A drive screw in a measuring slide is held endwise by a pair of ball bearings and a locknut. Rings are needed at two places on its 8 mm journal: between the screw's shoulder and the pair, and between the pair and the nut.

Measured from the shoulder, which is 10 mm across and is the end face of the screw's thread:
- The bearings' inner rings (bore 8, outside 12.5 mm) lie from 7 to 21 mm. The rings may touch nothing else of the bearings.
- The housing's 18 mm hole ends at 25 mm. The locknut, 18 mm over its corners and 6.5 mm high, must stand outside it.
- The journal ends at 35 mm; its thread starts at 25 mm.

Clamping and thrust together reach 3 kN. The rings turn with the screw at up to 1,200 rpm, indoors. Each machine has three such screws, so 360 rings are needed a year.

The first gap fixes one length at 7 mm. The second is open: the nut only has to clear the housing and stay on the journal. A ring of 7 mm puts it at 28 to 34.5 mm, so one part serves both places.

The bore is 8.1 mm, which slides over journal and thread. The outside is 11.5 mm, 0.5 mm inside the inner ring's edge all round, so it can't rub on the rest of the bearing. The smallest contact is at the screw's shoulder: π/4 × (10² − 8.1²) = 27 mm², less what the thread cuts out of this face. A thread about 0.6 mm deep takes half of the outer 0.6 mm, or π × 9.4 × 0.3 = 9 mm². The 18 mm² left bear 167 MPa at 3 kN, which stainless steel 303 carries, as it yields at 205 MPa or more.

That steel cuts freely and needs no coating, which would only add error to the length. The ring is turned and bored from bar. The parted end is then faced parallel, because a skewed face would tilt the bearing and bend the screw.

The part in CadQuery (millimetres):

```python
"""Bearing spacer."""

import cadquery as cq

SLIP = 0.05  # play of a pilot, off the shaft
CAP_T = 5
CAP_SPIGOT = 2
SPACER_D, SPACER_L = 11.5, CAP_T + CAP_SPIGOT
JOURNAL_D = 8

spacer = (
    cq.Workplane("XY")
    .circle(SPACER_D / 2)
    .circle(JOURNAL_D / 2 + SLIP)
    .extrude(SPACER_L)
)

result = spacer
```
